Design the wall that closes one corner of a drone's electronics bay against hose jets and spray chemicals. The bay is 50 mm high between two flat deck sheets. Seen from above, with the aircraft's centre as origin and millimetres to the right and to the rear, the wall spans between two metal blocks: one has a flank along x = 29 from y = 389 to 425, the other a flank from (123.2, 273.6) to (156.5, 287.1). The deck's edge runs straight from (157, 289) to (30, 425), and a circuit board comes within 18 mm of it. The wall carries no structural load. Four corners are alike but for being turned or flipped, which makes 400 pieces a year.

Only water pushes on this wall, so it should be light and give sealant something to grip. I make it a shallow tray, open to the inside: a 1.6 mm outer skin with a 2 mm rim along both decks and both blocks. The rim gives a bead of silicone a land 5 to 7.5 mm wide, where the bare skin's edge would give 1.6 mm.

The ends are cut to the two flanks, each about 0.2 mm clear. The wall is about 186 mm long, stays inside the deck's edge, and leaves the board its room. It fills the full 50 mm, so the decks close on it. Being alike above and below, it can be flipped to serve the opposite corner. Sintered PA12 gives the odd end angles without a tool.

CAD program (CadQuery, mm):

```python
"""Bay wall. Shuts a bay between the saddles of two arms."""

import math
import cadquery as cq

SIDE_X, SIDE_Y, END_Y = 860, 540, 950  # rotor centres
SWEEP = 22  # of the side arms
SIDE_REACH, END_REACH = 718, 496  # fold to rotor
SADDLE_Z = -47
SADDLE_L = 36
SADDLE_W = 58
BAY = 50  # between the decks


def inset(points, by):
    """The anticlockwise polygon with its sides moved in, one distance for each side."""
    sides = []
    for a, b, d in zip(points, [*points[1:], points[0]], by):
        n = cq.Vector(a[1] - b[1], b[0] - a[0]).normalized()
        sides.append((n.x, n.y, n.x * a[0] + n.y * a[1] + d))
    return [
        ((c * e - b * f) / (a * e - b * d), (a * f - c * d) / (a * e - b * d))
        for (a, b, c), (d, e, f) in zip([sides[-1], *sides], sides)
    ]


def sin(degrees):
    return math.sin(math.radians(degrees))


def cos(degrees):
    return math.cos(math.radians(degrees))


# rotor, heading, reach
REAR_RIGHT = ((SIDE_X, SIDE_Y), SWEEP, SIDE_REACH)
TAIL = ((0, END_Y), 90, END_REACH)


def saddle_flank(arm, side, along):
    """A point just off the flank of an arm's saddles."""
    (x, y), heading, reach = arm
    u = SADDLE_Z - reach + along
    v = side * (SADDLE_W / 2 + 0.2)
    return x + u * cos(heading) - v * sin(heading), y + u * sin(heading) + v * cos(heading)


ends = ((REAR_RIGHT, 1), (TAIL, -1))


def strip(outer, inner):
    return [saddle_flank(*end, SADDLE_L / 2 - outer) for end in ends] + [
        saddle_flank(*end, SADDLE_L / 2 - inner) for end in ends[::-1]
    ]


profile = strip(1.5, 9)
pocket = (
    cq.Workplane("XY")
    .polyline(inset(profile, [1.6, 2, -1, 2]))
    .close()
    .extrude(BAY / 2 - 2, both=True)
)
wall = cq.Workplane("XY").polyline(profile).close().extrude(BAY / 2, both=True).cut(pocket)

result = wall
```
